- Lets a wearer switch a prosthetic hand on from its back and off from its palm side, by pressing through 2.4 mm of soft silicone skin.
- Datum: the middle of the hand; X runs toward the back.
- Guide: two aluminium rails with outer faces at X ±14.5. Each has an open channel 4.05 mm wide and 4.1 mm deep, which the circuit board closes after assembly.
- The board ends at X ±14.5.
- Skin: level with the channel, its inside lies at about X −24 on the palm side and X +21 on the back.
- Switch: a lever 2 mm wide, whose tip reaches to 1.15 mm from the channel's centre line. It stands from X −2 to 0 in one position and moves 2 mm toward +X.
- The part must not fall out or push the lever past its travel.
- 1,000 a year.

The channels are open until the board goes on, so the rod can be laid in sideways. It can therefore be one piece with a head at each end, and needs no clip.

The heads are 7 mm across with chamfered edges, a broad push face under the skin. Their inner faces stand 31 mm apart over rails that measure 29 mm, so the rod itself stops after 2 mm and the switch is spared.

Between them the rod is 3.95 mm thick, 0.1 mm less than the channel. A waist 2 mm thick and 2.2 mm long takes the lever with 0.1 mm on either side. The lever's tip overlaps the full rod by about 0.8 mm, enough to push on, and the rod may turn freely because the waist is round.

Acetal slides dry on aluminium and does not conduct beside the board. As a plain round part at 1,000 a year it is turned from bar, without a mould.

The part in OpenSCAD (millimetres):

```openscad
// Switch rod, drawn along Z: this is the hand's X, with the same zero, and runs toward the back.

$fn = 96;

PLAY = 0.05;
TOWER_W = 29;
ROD_D = 4;
SWITCH_TRAVEL = 2;
ROD_WAIST = [-2.1, 0.1];
ROD_WAIST_D = 2;
ROD_CHAMFER = 1.5;

// The profile's corners as [diameter, z], with its chamfers cut.
ROD_PROFILE = [
    [7 - 2 * ROD_CHAMFER, -21],
    [7, -21 + ROD_CHAMFER],
    [7, -TOWER_W / 2 - SWITCH_TRAVEL],
    [ROD_D - PLAY, -TOWER_W / 2 - SWITCH_TRAVEL],
    [ROD_D - PLAY, ROD_WAIST[0]],
    [ROD_WAIST_D, ROD_WAIST[0]],
    [ROD_WAIST_D, ROD_WAIST[1]],
    [ROD_D - PLAY, ROD_WAIST[1]],
    [ROD_D - PLAY, TOWER_W / 2],
    [7, TOWER_W / 2],
    [7, 17 - ROD_CHAMFER],
    [7 - 2 * ROD_CHAMFER, 17],
    [0, 17],
    [0, -21]
];

module half_section(profile) {
    polygon([for (p = profile) [p[0] / 2, p[1]]]);
}

rotate_extrude()
    half_section(ROD_PROFILE);
```
